The actuator that bends our humanoid at the waist holds the trunk from one side only. I need the support for its other side. Measure from the bending axis and from the plane 1 mm beyond the actuator's rear end.

A ball bearing, 25 x 32 x 4 mm, sits on the actuator's rear journal and starts at that plane. Cables come out of the journal's middle, past a plastic lip 22 mm across. The actuator's own plug stands 9 mm out past the plane, straight below the axis, and comes within 26 mm of it. The trunk's cross bar ends at the same plane. Its end face is 56 wide and runs from 47 to 60 above the axis, and you can put threads in it.

One loaded arm held out sideways tilts the trunk with about 25 N m. Over the 63 mm between the bearings that is 400 N, and with its share of the weight the part sees about 550 N across the axis. The trunk leans 30 degrees. Build 40 a year.

Both neighbours end at one plane, so a flat plate does it: 8 mm of 7075, milled in two set-ups.

The eye is 46 across, which leaves 7 mm round the bearing and stays 3 mm clear of the plug. The seat is 4 mm deep, the bearing's full width, and the hole behind it is 30 mm. That leaves a 1 mm lip for the outer ring to stop on and lets the cables and their 22 mm lip through.

From the eye a strip 34 wide rises to the top of the bar at 60. If the 550 N push fore and aft, the strip is bent just under the bar with 550 x 47 / (8 x 34² / 6) = 17 MPa. Stiffness is what counts here.

Three M4 screws, 10 apart at mid height of the bar's end, hold it. Their heads are sunk so that nothing stands out toward the cables.

The part in CadQuery (millimetres):

```python
"""Waist cheek. The bending axis is the x axis, and z points up. The plane 1 mm beyond the actuator's rear end is x = -37; the plate runs from there to x = -45."""

import math
import cadquery as cq

WAIST_RISE = 38
SNUG = 0.02
LEAD = 0.4
CLEARANCE = 4.5
HEAD = 7
DRIVE_LENGTH = 74
BEARING = (25, 32, 4)  # rotor and idler bearing: bore, outside, width
YOKE_Z = (47, 60)
YOKE_T = 8
WAIST_CHEEK = 46
WIDTH = 34

WAIST_CHEEK_X = WAIST_RISE - DRIVE_LENGTH - 1
_, outside, width = BEARING
joint = math.sqrt((WAIST_CHEEK / 2) ** 2 - (WIDTH / 2) ** 2)  # height at which the strip leaves the disc

cheek = (
    cq.Workplane("YZ", origin=(WAIST_CHEEK_X - YOKE_T, 0, 0))
    .moveTo(-WIDTH / 2, joint)
    .threePointArc((0, -WAIST_CHEEK / 2), (WIDTH / 2, joint))
    .lineTo(WIDTH / 2, YOKE_Z[1])
    .lineTo(-WIDTH / 2, YOKE_Z[1])
    .close()
    .extrude(YOKE_T)
)

# the radius of a cutter in every inside corner
cheek = cheek.edges("|X").edges("<Z").fillet(8)
cheek = cheek.edges("|X").edges(">Z").fillet(3)

# A bore with a lead-in at its mouth.
cheek = (
    cheek.faces(">X")
    .workplane(origin=(0, 0, 0))
    .cboreHole(outside - 2, outside + SNUG, width)
)
cheek = cheek.faces(">X").edges(cq.selectors.RadiusNthSelector(2)).chamfer(LEAD)

# Clearance holes, with their counterbores
cheek = (
    cheek.faces("<X")
    .workplane(origin=(0, 0, sum(YOKE_Z) / 2))
    .pushPoints([(-10, 0), (0, 0), (10, 0)])
    .cboreHole(CLEARANCE, HEAD + 0.6, YOKE_T - 3.8)
)

result = cheek
```
